A hand-held code reader travels on a meal robot in its own charging holder. This part carries that holder beside a post, turned outward to the user.

All dimensions start at the middle of two fixing points on the post's outer face:

- Two M4 screws, 6 above and 6 below; the post's face is 30 wide.
- The reader's holder has a flat back of 90 × 100 and is taped on. It is up to 60 thick.
- The bumper line is 190 outward and 70 ahead, with a corner of radius 105 between the two; holder and reader stay inside it.
- The shelf frame is 155 above.
- Someone may lean on it with 100 N, straight down.
- Wet wiping every day.

One per robot, 300 a year.

What the tape needs is a flat upright face; what the post offers is a small patch with two screws. A single bent strip joins them: a short leg on the post, a front run outward, and a plate that turns back, 125 from the post. With 60 for the holder, the whole reaches 185. On the middle of the plate the holder's front edge would stand just outside the line, which has rounded in to 184 there. So the holder is taped on flush with the plate's rear edge: its front edge then lies 10 behind the datum, where the line is at 187, and it stays inside.

The plate is 108 × 116, a little more than the holder's back, with upper corners of 14. Its top is 102 above the datum, clear of the shelf.

The strip is 28 high and 6 thick. At the holder's outer face the 100 N hang 185 out, so they twist the short leg with about 18 N m, roughly 63 MPa in shear, and pull about 0.8 kN on the upper screw. Both are modest. 5052-H32 takes the bends, with 9 inside radius, and the screw holes are drilled after bending.

The part in CadQuery (millimetres):

```python
"""Reader cradle."""

import cadquery as cq

CLEAR = {3: 3.4, 4: 4.5, 5: 5.5, 6: 6.6, 8: 9}
POST = 30
HOLDER_Z, HOLDER_H, HOLDER_D, HOLDER_T, HOLDER_R, HOLDER_FRONT = 832, 28, 100, 6, 9, -28
CRADLE_W = 125
CRADLE_H = 116
COLUMN_SCREW_Z = (460, HOLDER_Z - 6, HOLDER_Z + 6)

HOLDER_SCREWS = [(0, z - HOLDER_Z) for z in COLUMN_SCREW_Z[1:]]

front, back, low = HOLDER_FRONT, HOLDER_D, -HOLDER_H / 2

strap = (
    cq.Workplane("XY")
    .polyline([
        (-CRADLE_W, back),
        (-CRADLE_W, front),
        (0, front),
        (0, POST / 2),
        (-HOLDER_T, POST / 2),
        (-HOLDER_T, front + HOLDER_T),
        (-CRADLE_W + HOLDER_T, front + HOLDER_T),
        (-CRADLE_W + HOLDER_T, back),
    ])
    .close()
    .extrude(HOLDER_H / 2, both=True)
    .edges("|Z").edges(">>Y[1]").fillet(HOLDER_R)
    .edges("|Z").edges("<Y").fillet(HOLDER_R + HOLDER_T)
)

side = (
    cq.Workplane("YZ", origin=(-CRADLE_W, 0, 0))
    .moveTo(front + 20, low)
    .lineTo(back, low)
    .lineTo(back, low + CRADLE_H)
    .lineTo(front + 20, low + CRADLE_H)
    .close()
    .extrude(HOLDER_T)
    .edges("|X and >Z").fillet(14)
)

screw_holes = (
    cq.Workplane("YZ")
    .pushPoints(HOLDER_SCREWS)
    .circle(CLEAR[4] / 2)
    .extrude(-HOLDER_T)
)

result = strap.union(side).cut(screw_holes)
```
